- Job: hold the downward camera of a small underwater vehicle upright behind its bow leg frame.
- Camera can: 68 mm across, under 1 kg, axis vertical. It goes in from below and must come out again without the holder leaving the frame.
- Leg frame: 8 mm upright plate. Its face lies 70 mm from the can's axis. It has two 4.5 mm holes, 15 mm either side of the axis, at one height; their screws come from the far side.
- Load: 30 N along the can's axis when the vehicle is set down hard.
- Environment: pool and lake water to 30 m.
- One a year.

The can must slide in from below and then stay put, so a slit ring grips it: bore 68.4 mm, 5.8 mm wall, 3 mm slit. One M4 screw through a 12 mm ear draws it shut, and loosening that screw frees the camera.

For one piece I laser-cut it from 10 mm aluminium 6061-T6 plate; only the holes need drilling and tapping. The foot runs from the ring's tangents to a 46 mm wide face at 70 mm, with two M4 threads in its edge, 30 mm apart and 12 mm deep. An M4 thread leaves 3 mm of metal on each side in that plate.

The 30 N at 70 mm make 2.1 N m. The foot tips about its 10 mm thickness, so the screws pull with a lever of only 5 mm: 420 N, or 210 N each. That is little for M4. The foot itself sees 2,100 / (46 x 10²/6) = 2.7 MPa.

The model, in build123d:

```python
"""Can clamp."""

import math
from functools import cache
from build123d import *

SIDES = (-1, 1)
X, Y, Z = Vector(1, 0, 0), Vector(0, 1, 0), Vector(0, 0, 1)
PITCH = {3: 0.5, 4: 0.7, 5: 0.8, 6: 1, 8: 1, 10: 1, 12: 1.5, 16: 1.5}  # from M8 up these are fine threads
CLEARANCE = {3: 3.4, 4: 4.5, 5: 5.5, 6: 6.6}
TAP_DEPTH = 12
CLAMP_T, CLAMP_WALL, CLAMP_PLAY, CLAMP_HOLES, EAR_L, EAR_H, SLIT = 10, 6, 0.4, 30, 12, 8, 3
POD_D = 86
SENSOR_D = 68
SENSOR_STANDS = 70


def at(x, y, z, up=Z, along=None):
    """A place whose z axis points along up, and whose x axis along along."""
    return Plane((x, y, z), x_dir=along or (Y if abs(up.X) > 0.9 else X), z_dir=up).location


def half_section(points):
    """The face to revolve about z, from (radius, z) corners; a third number chamfers that corner."""
    cut = []
    for before, (r, z, *chamfer_size), after in zip(points[-1:] + points[:-1], points, points[1:] + points[:1]):
        here = Vector(r, 0, z)
        cut += [here + (Vector(p[0], 0, p[1]) - here).normalized() * chamfer_size[0] for p in (before, after)] if chamfer_size else [here]
    return Face(Wire.make_polygon(cut))


def rounded(points, radius):
    """A polygon with round corners; a third number is that corner's own radius."""
    with BuildSketch() as shape:
        Polygon(*[p[:2] for p in points], align=None)
        for x, y, *own in points:
            fillet(shape.vertices().sort_by_distance((x, y, 0))[0], own[0] if own else radius)
    face = shape.face()
    return face if face.normal_at().Z > 0 else -face


class Drilled(BasePartObject):
    """A plain hole from the current locations along their -z, with or without the drill's point."""

    def __init__(self, d, depth, point=False):
        profile = half_section([(0, 0), (d / 2, 0), (d / 2, -depth), (0, -depth - 0.3 * d * point)])
        super().__init__(Solid.revolve(profile, 360, Axis.Z), mode=Mode.SUBTRACT)


class Tapped(BasePartObject):
    """A blind thread, with the core hole and the drill's point below it."""

    def __init__(self, d, depth=TAP_DEPTH, drilled=None, pitch=None):
        pitch = pitch or PITCH[d]
        core, floor = (d - pitch) / 2, drilled or depth + 2 * pitch
        profile = half_section([(0, 0), (d / 2, 0), (d / 2, -depth), (core, -depth), (core, -floor), (0, -floor - 0.6 * core)])
        super().__init__(Solid.revolve(profile, 360, Axis.Z), mode=Mode.SUBTRACT)


def pinch_seat(held):
    """Where the head of a clamp's pinch screw bears."""
    return at(held / 2 + CLAMP_WALL + EAR_L / 2, EAR_H, 0, Y)


def slit_ring(held, foot, window=None):
    """A slit ring round the origin with its ear toward +x, on a foot of that outline."""
    ring = held / 2 + CLAMP_WALL
    with BuildPart() as clamp:
        with BuildSketch():
            Circle(ring)
            Polygon(*foot, align=None)
            with Locations((ring, 0)):
                RectangleRounded(2 * EAR_L, 2 * EAR_H, 1.5)
                Rectangle(2 * EAR_L + 2, SLIT, mode=Mode.SUBTRACT)
            Circle((held + CLAMP_PLAY) / 2, mode=Mode.SUBTRACT)
            if window:
                add(rounded(window, 4), mode=Mode.SUBTRACT)
        extrude(amount=CLAMP_T / 2, both=True)
        with Locations(pinch_seat(held)):
            Drilled(CLEARANCE[4], EAR_H)
            Drilled(4, 2 * EAR_H)
    return clamp.part


def tangent(held, x, y, way):
    """Where a line from a foot's corner touches a clamp's ring."""
    ring = held / 2 + CLAMP_WALL
    angle = math.atan2(y, x) + way * math.acos(ring / math.hypot(x, y))
    return ring * math.cos(angle), ring * math.sin(angle)


def slit_clamp(held, stands, holes, heel=0):
    """Its foot at y = -stands is tapped at holes. The foot's far end stands upright for the height heel."""
    left, right = min(holes) - 8, max(holes) + 8
    foot = [(left, -stands), (right, -stands), tangent(held, right, -stands, 1), tangent(held, left, heel - stands, -1), *[(left, heel - stands)] * (heel > 0)]
    with BuildPart() as clamp:
        add(slit_ring(held, foot))
        with Locations(*[at(x, -stands, 0, -Y) for x in holes]):
            Tapped(4, 8 if held == POD_D else TAP_DEPTH)
    return clamp.part


@cache
def make_can_clamp():
    return slit_clamp(SENSOR_D, SENSOR_STANDS, [side * CLAMP_HOLES / 2 for side in SIDES])


result = make_can_clamp()
```
